A monitor's head hangs ahead of its tilt hinge and pulls forward with 2.1 to 2.2 N m. Balance it from 5 degrees forward to 20 back; friction of at least 0.7 N m holds the remainder.

Measure from the hinge axis and its middle plane, x to the right seen from the front. The shaft is 13.8 mm thick. Along it, the space from x = -12 to 17 is free. A nut on the moving bracket comes within 13 mm of the axis in front.

One end can hold in the fixed left ear (x = -20 to -17). It has a 3.3 mm slot, open downwards, whose closed end is centred 16 mm below and 9.35 mm behind the axis. A bracket leg passes at x = -22. The other end can press on the bracket's flat web, 27 mm ahead of the axis.

Yearly need: 100,000.

A torsion spring on the shaft fits this space. As fitted, it has 7.4 turns of 3 mm wire on a mean diameter of 19 mm. The inside is 16 mm, which leaves 2.2 mm of play on the shaft. The outside radius of 11 mm clears the nut by 2 mm. The coil is 27.8 mm long in the 29 mm space.

Its rate is 206,000 x 3⁴ / (64 x 19 x 7.4) = 1850 N mm per radian, or 32 per degree. It is wound 85 degrees in fitting. An estimated 13 of these go into bedding, so 72 x 32 = 2.3 N m are left with the head upright, and about 1.7 at 20 degrees back. Friction covers the difference.

One end is a hook that passes through the ear and ends 1 mm beyond it. The other is a straight leg that meets the web about 19 mm below the axis.

The coils reach about 1050 MPa and the bent ends an estimated 1260, so the spring steel must be SH or DH grade.

The part in CadQuery (millimetres):

```python
"""Tilt spring, drawn as fitted. Hooked in an ear of the carriage, it presses the bracket's web below the shaft; the head's weight winds it tighter.

Make it 85 degrees less wound than drawn: 7.17 turns on a mean diameter of about 19.6 mm, the leg pointing forward and 30 degrees up.
"""

from math import cos, radians, sin
import cadquery as cq

CARRIAGE_W = 40
WEB_REACH = 27
WIRE, WIND_R, WIND_PITCH, WIND_TURNS, WIND_X, LEG_DIP, HOOK_DROP, HOOK_R = 3, 9.5, 3.35, 7, -10, 55, 16, 6
WIND_ANGLE = 360 * WIND_TURNS + 90 + LEG_DIP
LEG_L = (WEB_REACH - (WIND_R + WIRE / 2) * sin(radians(LEG_DIP))) / cos(radians(LEG_DIP))
HOOK_TIP = (-CARRIAGE_W / 2 - 1, WIND_R, -HOOK_DROP)
LEG_X = WIND_X + WIND_PITCH * WIND_ANGLE / 360

hook_path = (
    cq.Workplane("XZ", origin=(0, WIND_R, 0))
    .moveTo(HOOK_TIP[0], -HOOK_DROP)
    .lineTo(WIND_X - HOOK_R, -HOOK_DROP)
    .tangentArcPoint((WIND_X, HOOK_R - HOOK_DROP), relative=False)
    .lineTo(WIND_X, 0)
)
hook = cq.Workplane("YZ", origin=HOOK_TIP).circle(WIRE / 2).sweep(hook_path)

angles = [WIND_ANGLE * k / 90 for k in range(91)]
helix = [
    (WIND_X + WIND_PITCH * a / 360, WIND_R * cos(radians(a)), WIND_R * sin(radians(a)))
    for a in angles
]
leg_dir = (0, -cos(radians(LEG_DIP)), -sin(radians(LEG_DIP)))
coil_path = cq.Workplane("XY").spline(helix, tangents=[(0, 0, 1), leg_dir], scale=False)
coil = (
    cq.Workplane("XY", origin=(WIND_X, WIND_R, 0))
    .circle(WIRE / 2)
    .sweep(coil_path, isFrenet=True)
)

leg = (
    cq.Workplane("XZ", origin=(LEG_X, 0, WIND_R))
    .circle(WIRE / 2)
    .extrude(LEG_L)
    .rotate((0, 0, 0), (1, 0, 0), LEG_DIP)
)

result = hook.union(coil).union(leg)
```
